Twenty-four of these are needed a year, two for each small load-carrying vehicle. They stiffen the vehicle's flat lid, a 4 mm aluminium plate that carries 100 kg of lashed cargo, shared between the two. The lid rests on screw spacers 233 mm to each side of its middle, and closes an opening that reaches 219 mm to each side. The stiffener lies crosswise under the lid, within that opening, and must drop in with the lid from above. At least 60 mm below the lid's underside is free of wiring. Lid and stiffener are painted as one.

Half the load, 500 N, spread over a span of 466 mm bends the lid with 500 × 466 / 8 = 29 N m. A rib 30 deep and 4 thick has a section modulus of 600 mm³, so it would carry that alone at 49 MPa. The lid acts with it as a flange and brings the stress down.

It is cut by laser from 5052-H32 sheet and welded under the lid in stitches, which pull the plate less than a full seam. No fold is needed: the plate on top already gives the section its flange.

The rib is 430 long and so stops 4 mm short of the opening's edge at each end. The bending fades towards the supports, so the depth tapers over the last 60 mm from 30 to 10. The corners where the taper starts are rounded at 20 mm.

The part in FreeCAD (millimetres):

```python
"""Lid rib."""

import FreeCAD as App
import Part
from FreeCAD import Vector

LID_T = 4
LID_RIB = (430, 30)

half, depth = LID_RIB[0] / 2, LID_RIB[1]
points = [(-half, 0), (-half, -10), (60 - half, -depth), (half - 60, -depth), (half, -10), (half, 0), (-half, 0)]
outline = Part.makePolygon([Vector(x, -LID_T / 2, z) for x, z in points])
rib = Part.Face(outline).extrude(Vector(0, LID_T, 0))

# the two lower corners are rounded
corners = [
    e for e in rib.Edges
    if abs(e.CenterOfMass.z + depth) < 0.01 and abs(abs(e.CenterOfMass.x) - (half - 60)) < 0.01
]
rib = rib.makeFillet(20, corners)

result = rib
Part.show(result)
```
